A robot's turret carries a dog that must be stopped mechanically if the control fails. This part stands in a pocket of the iron base and meets the dog. The datum is the centre of the pocket's floor, with x toward the turret's axis, 184 mm away, and z up.

- Pocket: 20.1 mm wide along the blow (y), 51 mm long between its round ends, 48 mm deep. An M6 thread passes through its 10 mm floor at x = −15.
- Above the pocket, from x = −9 to 24, a trough 80 mm wide leaves room on both sides.
- Dog: 26 mm wide, underside at z = 88, reaching from x = 28 out to x = −2. Its root sweeps to x = 25.
- Other turning parts pass at z = 102.
- A 26 × 24 × 4 mm buffer is glued on each struck side.
- The turret must run freely to ±170°.
- Hold 8.6 kN from either side without yielding; give way by 20 kN; absorb 730 J once.
- Replaceable from above. 3,000 a year.

The part must be strong up to one load and soft beyond it, so I use mild steel, which folds without breaking. It is sawn from hot-rolled 45 × 25 mm flat bar, 100 mm long; both sides are milled to 20 mm, +0/−0.1, and then one step. Rolled 20 mm bar may be 0.5 mm over size and would not enter the pocket; drawn bar would, but drawing hardens it, and it must fold.

The step leaves a foot 38 mm high and a finger 30 × 20 mm. The dog bears between z = 88 and 100, so the force acts 46 mm above the pocket's edge. At 8.6 kN the stress is 8,600 × 46 / 2,000 mm³ = 198 MPa, below the yield of 225 MPa at this thickness. The full section yields at 3,000 mm³ × 225 MPa / 46 mm = 15 kN at the least. The limit of 20 kN allows a yield of 20,000 × 46 / 3,000 = 307 MPa, and S235 bar can be stronger than that. So I order it with a certified yield of 300 MPa at most, which gives way at 19.6 kN.

With the weakest bar, of 225 MPa, folding by 50° absorbs about 675 N m × 0.87 = 590 J. The rest must come from the steel's hardening, which a drop test has to confirm.

The pocket's flanks take the blow. One M6 through the foot only keeps the block down, and its head is reached from above beside the finger.

The part in FreeCAD (millimetres):

```python
"""Stop block. The turret's dog meets its buffers just past 170 degrees either way. The finger holds the drive's peak of 8.6 kN and gives between 15 and 20; folding by 50 degrees, it has to take the 730 J of a runaway, which a drop test must confirm, and is renewed."""

import FreeCAD as App
import Part
from FreeCAD import Vector

CLEARANCE = {3: 3.4, 4: 4.5, 5: 5.5, 6: 6.6, 8: 9, 10: 11}
S_STOP_SIZE = (45, 20, 100)
S_STOP_SCREW = -15
S_FINGER = 30
S_STOP_FOOT = 38

length, width, height = S_STOP_SIZE
corner = Vector(-length / 2, -width / 2, 0)

foot = Part.makeBox(length, width, S_STOP_FOOT, corner)
finger = Part.makeBox(S_FINGER, width, height, Vector(length / 2 - S_FINGER, -width / 2, 0))
hole = Part.makeCylinder(CLEARANCE[6] / 2, S_STOP_FOOT, Vector(S_STOP_SCREW, 0, 0))

block = foot.fuse(finger).removeSplitter().cut(hole)

result = block
Part.show(result)
```
